Between a robot's axle and its split sheet-metal wheel sits the hub, which must pass on 37 N m when one wheel takes all the torque of its side. The axle offers a 20 mm seat, 21 mm long, between a 30 mm collar and an M16 thread with nut and 30 mm washer, and a 6 x 6 x 18 mm key that stands 2.5 mm proud. Two rim halves, 1.52 mm each with 32.3 mm bores, and a 3.4 mm ring with a 32.5 mm bore are centred on the hub and drawn against it by four M6 screws on a 50 mm circle; their joint lies 9.5 mm from the collar, and the tyre's air pulls on the screws with 3.6 kN in all. It works in rain and mud.

The key decides the material. At 37 N m it presses with 37 / 0.010 = 3,700 N on 12 x 2.5 mm of straight flank, or 123 MPa, which C45 steel bears easily. The hub is turned from bar, its keyway broached, and then it is zinc-plated.

A 66 mm flange backs the inner rim half. It is 8 mm thick, which puts the rims' joint at the required 9.5 mm and gives the M6 screws 8 mm of thread for about 900 N each. Beyond it a 32 mm barrel centres both rim halves and the ring.

The hub is 21.5 mm long, half a millimetre more than its seat. The nut therefore clamps it against the collar and does not bottom on the axle's shoulder. The keyway is cut 2.8 mm deep, 0.3 mm more than the key needs, so the bore alone centres the wheel. At its corners 2.85 mm of the barrel's wall remains.

CAD program (CadQuery, mm):

```python
"""Wheel hub. Pilots both rim halves; the axle's nut clamps it against the collar"""

from math import cos, radians, sin
import cadquery as cq

WHEEL_X = 212
RIM_T = 1.52
RIM_PCD = 50
HUB_D, HUB_FLANGE_D, HUB_FLANGE_T, HUB_END_X = 32, 66, 8, 224
HUB_X = WHEEL_X - RIM_T - HUB_FLANGE_T
HUB_L = HUB_END_X - HUB_X
HUB_SEAT_D = 20
KEY = (6, 18, 3.5)
KEYWAY_RISE = {6: 2.8, 5: 2.3}


def turned(profile):
    """The half section of a round piece, from (diameter, z) pairs."""
    return cq.Workplane("XZ").polyline([(d / 2, z) for d, z in profile]).close()


def bolt_circle(pcd):
    """Four places on a circle, on the diagonals."""
    return [(pcd / 2 * cos(radians(a)), pcd / 2 * sin(radians(a))) for a in (45, 135, 225, 315)]


def add_keyway(body, bore, width, z0, z1):
    """Cuts a hub's keyway toward +x."""
    keyway = cq.Workplane("XY", origin=(0, 0, z0)).box(
        bore / 2 + KEYWAY_RISE[width], width, z1 - z0, centered=(False, True, False))
    return body.cut(keyway)


HUB_PROFILE = [(HUB_SEAT_D + 1, 0), (HUB_FLANGE_D - 1, 0), (HUB_FLANGE_D, 0.5), (HUB_FLANGE_D, HUB_FLANGE_T - 0.5),
               (HUB_FLANGE_D - 1, HUB_FLANGE_T), (HUB_D, HUB_FLANGE_T), (HUB_D, HUB_L - 0.5), (HUB_D - 1, HUB_L),
               (HUB_SEAT_D + 1, HUB_L), (HUB_SEAT_D, HUB_L - 0.5), (HUB_SEAT_D, 0.5)]

hub = turned(HUB_PROFILE).revolve(360, (0, 0, 0), (0, 1, 0))
hub = add_keyway(hub, HUB_SEAT_D, KEY[0], 0, HUB_L)
hub = hub.cut(cq.Workplane("XY").pushPoints(bolt_circle(RIM_PCD)).circle(3).extrude(HUB_FLANGE_T))  # M6

result = hub
```
